- Carries the hot zone of a vacuum furnace clear of the chamber's cooled floor. The hot zone is pushed in over it from the front.
- Datum: rear face of the door flange, x = 0; chamber's axis, y = z = 0.
- Chamber floor: upper face at z = −327.
- Hot zone: a sheet cage with its underside at z = −289, from x = 2 to 529. Folded laps, nuts and screw heads below it leave |y| = 185 to 244 free.
- Four hearth posts stand at x = 82 and 402, y = ±205, two on each skid. Each seats at z = −289 on a spigot 11 mm across, and its M8 stud reaches 12 deeper.
- Load per skid: half of a 65 kg hot zone and of 300 N on the hearth, 470 N.
- Vacuum down to 10⁻⁵ mbar. Trapped air would spoil it.
- Two per furnace, 50 a year.

The skid is a rail to slide on and a firm seat for the hearth posts. Sawn flat bar in 304L gives both. It welds to the stainless floor and brings no coating into the vacuum.

The bar is 38 high, which fills the space from floor to cage. It is 16 wide, so the 11 mm spigots seat fully on it and 4 of metal remains on each side of the M8 thread. With the skid centred at |y| = 205, the laps, nuts and screws under the cage pass on either side. At 510 long it supports almost the whole cage, both in use and while it slides in.

Two M8 holes are threaded 16 deep for studs that enter by 12. They are blind, so air would stay beneath the studs and leak out slowly during pumping. A 2 mm hole from the side, 18 below the top, opens each of them to the chamber.

The model, in build123d:

```python
"""Skid. Its origin lies on its upper face, midway between the two holes: at x = 242, y = -205 or 205, z = -289 from the brief's datum."""

import math
from build123d import *

X, Y, Z = Vector(1, 0, 0), Vector(0, 1, 0), Vector(0, 0, 1)
ORIGIN = (0, 0, 0)
CUT = Mode.SUBTRACT
COARSE = {3: 0.5, 4: 0.7, 5: 0.8, 6: 1, 8: 1.25, 10: 1.5, 16: 2}
DRILL_POINT = math.tan(math.radians(20)) / 2
SHELL_H = 700
JACKET_T = 5
WATER_GAP = 10
WALL_T = 8
BOX_H = SHELL_H - 2 * (JACKET_T + WATER_GAP)
SHIELD_R = 262
SHIELD_PITCH = 5
SHIELDS = 5
CAGE_T = 2
CAGE_R = SHIELD_R + SHIELDS * SHIELD_PITCH
HEARTH_POSTS = [(u, v) for v in (-205, 205) for u in (-160, 160)]
SKID_THREAD = 16
VENT_D = 2
SKID_US, SKID_W, SKID_H = (-225, 285), 16, BOX_H / 2 - WALL_T - CAGE_R - CAGE_T


def at(origin, up=Z, along=None):
    """A place: the piece's z points along up, and its x along along."""
    return Location(Plane(origin, x_dir=along or (Y if abs(up.X) > 0.9 else X), z_dir=up))


def block(xs, ys, zs, mode=Mode.ADD):
    with Locations((min(xs), min(ys), min(zs))):
        Box(*(max(s) - min(s) for s in (xs, ys, zs)), align=Align.MIN, mode=mode)


def span(size):
    return -size / 2, size / 2


def drill(d, starts, way, depth):
    with Locations(*[at(start, way) for start in starts]):
        Cylinder(d / 2, depth, align=(Align.CENTER, Align.CENTER, Align.MIN), mode=CUT)


def outline(points):
    """A polygon; a third number chamfers that corner."""
    with BuildSketch() as section:
        with BuildLine():
            Polyline(*(p[:2] for p in points), close=True)
        make_face()
        for x, y, *edge in points:
            if edge:
                chamfer(section.vertices().sort_by_distance((x, y))[0], *edge)
    return section.sketch


def turn(profile, start=ORIGIN, way=Z, mode=Mode.ADD):
    """Revolves a closed profile of (diameter, height) pairs; a third number chamfers that corner."""
    revolve(at(start, way) * (Plane.XZ * outline([(d / 2, *rest) for d, *rest in profile])), Axis(start, way), mode=mode)


def thread_size(size):
    return size if isinstance(size, tuple) else (size, COARSE[size])


def core_size(size):
    d, pitch = thread_size(size)
    return round(d - pitch, 1)


def socket(size, mouth, floor, bore=0, beyond=3, point=DRILL_POINT):
    """The profile of a tapped hole from its mouth inward: the thread, and the core hole that runs on for some pitches."""
    (d, pitch), core, way = thread_size(size), core_size(size), math.copysign(1, floor - mouth)
    bottom = floor + way * beyond * pitch
    return [(d, mouth), (d, floor), (core, floor), (core, bottom), (bore, bottom + way * (core - bore) * point)]


def tap(size, starts, way, depth, **hole):
    for start in starts:
        turn([(0, 0), *socket(size, 0, depth, **hole)], start, way, CUT)


SKID_HOLES = [(u, 0, 0) for u, _ in HEARTH_POSTS[:2]]
SKID_VENTS = [(u, -SKID_W / 2, -SKID_THREAD - VENT_D) for u, *_ in SKID_HOLES]  # let the air out of the blind holes

with BuildPart() as piece:
    block(SKID_US, span(SKID_W), (-SKID_H, 0))
    tap(8, SKID_HOLES, -Z, SKID_THREAD)
    drill(VENT_D, SKID_VENTS, Y, SKID_W / 2)

result = piece.part
```
